Two members, front and rear, hold the side plates of a lift's head 532 mm apart, and the front one also stops the carriage if it overruns. One design should serve both places, 100 a year. From the middle of the outer face: each side plate has two M8 screws at one height, 15 and 35 mm in. Two buffer posts of 25 mm diameter hang below, 100 mm left and right and 26 mm in, each held by an M8 screw from above; an overrunning carriage, its motor already off, pushes up on each with as much as 1.7 kN. A sheet cover is held to the outer face by M6 screws 40 mm left and right. The hoist belt passes 60 mm in.

A solid bar can take end threads, cross holes and the buffer blow without any welding. I saw it from bright S235 flat bar, 50 x 20 mm, then drill, tap and powder coat it.

The 50 mm depth holds both end screws and leaves 10 mm to the belt. The height follows from the buffers. Each 1.7 kN acts 166 mm from a side plate, which makes 282 N m. At the 9 mm buffer hole the section still has 2,730 mm³, so the stress is 103 MPa, well below yield.

The ends are tapped M8, 20 mm deep, and the sawn length of 532 mm sets the head's width. The outer face has two M6 threads, 12 mm deep, for the cover. At the rear the buffer holes stay empty, which costs less than keeping a second kind of bar.

The model, in build123d:

```python
"""Cross bar, about its own centre: Z is up, and the outer face lies at y = -25."""

from build123d import *

CLEAR = {2.5: 2.9, 3: 3.4, 4: 4.5, 5: 5.5, 6: 6.6, 8: 9, 10: 11, 12: 13.5}  # clearance holes, ISO 273 medium
SIDES = (-1, 1)
MAST_X = 266
BAR_W = 50
BAR_H = 20
BAR_SCREW_Y = (15, 35)
COVER_SCREW_X = 40
BUFFER_X = 100
BUFFER_Y = 26
X, Y, Z = Vector(1, 0, 0), Vector(0, 1, 0), Vector(0, 0, 1)
FROM_BASE = (Align.CENTER, Align.CENTER, Align.MIN)


def facing(point, way):
    """A place whose z axis points along way."""
    return Plane(point, x_dir=Y if abs(way.X) > 0.5 else X, z_dir=way).location


def holes(points, way, d, depth):
    """Plain holes from their mouths along way."""
    if points:
        with Locations(*[facing(p, way) for p in points]):
            Cylinder(d / 2, depth, align=FROM_BASE, mode=Mode.SUBTRACT)


def tap_drill(d):
    """Pitch and core drill of a metric coarse thread."""
    return {2.5: (0.45, 2.05), 3: (0.5, 2.5), 4: (0.7, 3.3), 5: (0.8, 4.2), 6: (1, 5), 8: (1.25, 6.8), 10: (1.5, 8.5), 12: (1.75, 10.2), 20: (2.5, 17.5)}[d]


def tapped(points, way, d, depth):
    """Blind threads, drilled three pitches deeper."""
    pitch, core = tap_drill(d)
    holes(points, way, d, depth)
    holes(points, way, core, depth + 3 * pitch)


with BuildPart() as part:
    Box(2 * MAST_X, BAR_W, BAR_H)
    for s in SIDES:
        tapped([(s * MAST_X, y - BAR_W / 2, 0) for y in BAR_SCREW_Y], -s * X, 8, 20)
    tapped([(s * COVER_SCREW_X, -BAR_W / 2, 0) for s in SIDES], Y, 6, 12)
    holes([(s * BUFFER_X, BUFFER_Y - BAR_W / 2, BAR_H / 2) for s in SIDES], -Z, CLEAR[8], BAR_H)

result = part.part
```
